- The cross piece at the top of a lifter's mast; everything hangs on it.
- Datum: its own centre, 50 mm below the tops of the mast's two legs.
- Legs: tubes 80 mm deep, with inner faces 160 mm apart.
- At mid-length a 20 mm lifting plate surrounds this part; its opening will be cut to suit.
- The hook pulls at the plate's hole, 60 mm from the datum toward the glass and 105 above it.
- Force 10.1 kN, doubled in the proof test. It leans up to 15 degrees, so that its line passes 85 mm from the centre.
- Rain must not collect inside.
- 150 needed each year.

The pull passes 85 mm from the centre, so this piece is twisted as well as bent: 10.1 kN x 85 mm = 860 N m, half to each leg. A flat bar or open channel is weak in torsion; a closed square tube isn't.

I take 50 x 50 mm S355 tube with 5 mm walls. As a beam of 160 mm with the load in the middle it sees 404 N m, or 36 MPa, and the twist adds 21 MPa of shear. The proof test doubles both, still far below yield. The size also leaves 15 mm of each leg's depth free on both sides for the weld.

Its ends are sawn square at 160 mm and welded to the legs, which close them. A 5 mm hole in the underside lets the hot air out during welding, and any water afterwards.

CAD program (FreeCAD, mm):

```python
"""Yoke, drawn from one end: z runs along the tube and y points up. The brief's datum, its centre, is at z = 80."""

import FreeCAD as App
import Part
from FreeCAD import Vector

VENT_D = 5  # lets the air out of a tube that is welded shut
LEG_W = 30
LEG_X = 95
LEG_IN = LEG_X - LEG_W / 2
YOKE = 50
YOKE_WALL = 5
YOKE_R = 8


def rounded(w, h, r, z0, z1):
    box = Part.makeBox(w, h, z1 - z0, Vector(-w / 2, -h / 2, z0))
    corners = [e for e in box.Edges if abs(e.CenterOfMass.z - (z0 + z1) / 2) < 1e-4]
    return box.makeFillet(r, corners)


def box_tube(w, h, wall, r, length):
    outer = rounded(w, h, r, 0, length)
    inner = rounded(w - 2 * wall, h - 2 * wall, r - wall, 0, length)
    return outer.cut(inner)


yoke = box_tube(YOKE, YOKE, YOKE_WALL, YOKE_R, 2 * LEG_IN)
vent = Part.makeCylinder(VENT_D / 2, YOKE, Vector(0, -YOKE, LEG_IN / 2), Vector(0, 1, 0))
yoke = yoke.cut(vent)

result = yoke
Part.show(result)
```
